Floor plate of a 20 kg indoor robot; 1,500 a year. Origin midway between the drive wheels, y rearward, mm. The wheels, 120 x 30, are centred at x ±164, with their axle 28 below the plate.

On top:
- frame posts, tapped M5: (±60, −95), (±60, 70)
- M4 feet of strap and brackets: (0, −102), (0, 77), (±140, −134), (±140, −122)
- 90 N springs at (±102.5, −130), whose M5 bolts pass through and shift up to 3 rearward as the wheels drop

Below:
- castor bar, tapped M8: x 0, y −190, −122, 98, 137
- hangers with M4 studs: (±89.5, −100), (±115.5, −100)
- rubber pads of the wheel drives, 12 across, on which the plate rests: (±102.5, 0)
- tub, M4 screws from below: (±55, −150), (±146, −82), (±118, 75)
- charging block, 2.9 mm tapping screws: (±19, 176); moulding stub at (0, 176)

Cables, 17 mm: (±80, 98).

Room: an oval 396 wide, from y −226 to 180; to y 190 within x ±34.

Everything bolts to one plane, so the plate stays flat: galvanised DX51D, 2.5 mm, laser-cut with all its holes in one setting. That thickness suits stock snap-in grommets, which guard the cables in two 20 mm holes.

At plate height the tyre's half chord is √(60² − 28²) = 53 mm. The wheel notches reach 60 mm each way, and their inner edge at x 145 clears the tyre by 4 mm. The spring bolts shift rearward, so they pass slots of 11 x 7 mm.

The tub's screws come from below, where nobody can hold a nut above, so those six holes are 5.4 mm for self-clinching M4 nuts. Strap and brackets get 4 mm holes for pressed studs, and their nuts go on from above.

A tongue 68 mm wide runs back to y 186 and carries the charging block. An 8 mm hole between its screws clears the moulding stub.

The model, in CadQuery:

```python
"""Chassis. z = 0 is the floor, 60 mm below the wheel axle."""

import cadquery as cq

WHEEL_W = 30
WHEEL_X = 164
TORSO = [
    (80, 207, 236, 190, 0.02, 0.03), (110, 207, 236, 190, 0.02, 0.03), (150, 203, 231, 185, 0.02, 0.03), (195, 191, 220, 165, 0.03, 0.04),
    (242, 174, 207, 141, 0.04, 0.04), (290, 159, 195, 127, 0.05, 0.04), (345, 153, 187, 132, 0.05, 0.04), (410, 155, 186, 143, 0.05, 0.05),
    (470, 160, 190, 151, 0.05, 0.05), (540, 164, 193, 159, 0.07, 0.06), (600, 164, 191, 164, 0.14, 0.07), (645, 164, 177, 167, 0.23, 0.09),
    (678, 164, 158, 167, 0.29, 0.11), (702, 168, 140, 165, 0.29, 0.12), (722, 164, 120, 161, 0.25, 0.14), (736, 152, 101, 152, 0.21, 0.16),
    (747, 132, 80, 141, 0.17, 0.18), (756, 106, 60, 130, 0.13, 0.19), (762, 74, 42, 110, 0.09, 0.16), (765, 40, 22, 50, 0.05, 0.1),
]
FRONT, REAR = -1, 1
PASS_D = 3.4
HEM_BOSS = (140, 116, -148)
CHASSIS_Z, PLATE, CHASSIS_IN = 88, 2.5, 18  # underside, thickness, set-in from the body's outline, the first row of TORSO
WHEEL_GAP = (121, 184, 62)  # opening in the tub: from x, to x, half length
TUB_POSTS = ((55, -150), (146, -82), (118, 75))
HEM_STUDS = (-134, -122)
LOOM_HOLES, LOOM_GROMMET = ((80, 98), (-80, 98)), (20, 17, 23, 21, 3.5)  # hole, bore, flange, barb, slit
CASTOR_Y = (-190, 137)
KEEL_SCREWS = (-122, 98)
BLOCK_W = 68
BLOCK_SCREWS = ((19, 176), (-19, 176))
BLOCK_SPRUE, SPRUE_CLEAR = (0, BLOCK_SCREWS[0][1]), 8  # a hole in the chassis takes the vestige of the block's sprue
BATTERY, BATTERY_Y = (98, 151, 95), -12.5
STRAP_STUDS = [(0, BATTERY_Y + way * (BATTERY[1] / 2 + 14)) for way in (FRONT, REAR)]
CLINCH_HOLE = {3: 4.2, 4: 5.4}  # for self-clinching nuts; a self-clinching stud takes a hole of its thread's size
LINK_X = 102.5
PIVOT_Y = -100
HANGER_STUDS = (-13, 13)
SPRING_Y = PIVOT_Y - 30
POST_X = 60
POST_Y = (-95, 70)
POSTS = [(hand * POST_X, y) for y in POST_Y for hand in (1, -1)]


def both(places):
    """Places on the left, and their mirror images on the right."""
    return [(hand * p[0], *p[1:]) for hand in (1, -1) for p in places]


HEM_PLACES = both([(HEM_BOSS[0], y) for y in HEM_STUDS])

half, front, rear = (v - CHASSIS_IN for v in TORSO[0][1:4])
underside = cq.Workplane("XY", origin=(0, 0, CHASSIS_Z))

# tongue for the charging block
tongue = underside.center(0, rear).rect(BLOCK_W, 28).extrude(PLATE).edges("|Z").fillet(4)
wheel_gaps = (
    underside.pushPoints(both([(WHEEL_X + 20, 0)]))
    .rect(WHEEL_W + 48, 2 * WHEEL_GAP[2] - 4)
    .extrude(PLATE)
    .edges("|Z")
    .fillet(6)
)

chassis = (
    underside.moveTo(half - 2, -40)
    .threePointArc((0, -front), (2 - half, -40))
    .lineTo(8 - half, 40)
    .threePointArc((0, rear), (half - 8, 40))
    .close()
    .extrude(PLATE)
    .union(tongue)
    .cut(wheel_gaps)
)

chassis = (
    chassis.faces(">Z")
    .workplane(origin=(0, 0, 0))
    .pushPoints(both([(LINK_X, SPRING_Y + 1.5)]))
    .slot2D(11, 7, 90)
    .cutBlind(-PLATE)
    .pushPoints(POSTS)
    .hole(5.5)
    .pushPoints([(0, y) for y in CASTOR_Y + KEEL_SCREWS])
    .hole(9)
    .pushPoints(both([(LINK_X + x, PIVOT_Y) for x in HANGER_STUDS]))
    .hole(4.5)
    .pushPoints(BLOCK_SCREWS)
    .hole(PASS_D)
    .pushPoints([BLOCK_SPRUE])
    .hole(SPRUE_CLEAR)
    .pushPoints(LOOM_HOLES)
    .hole(LOOM_GROMMET[0])
    .pushPoints(both(TUB_POSTS))
    .hole(CLINCH_HOLE[4])
    .pushPoints(STRAP_STUDS + HEM_PLACES)
    .hole(4)
)

result = chassis
```
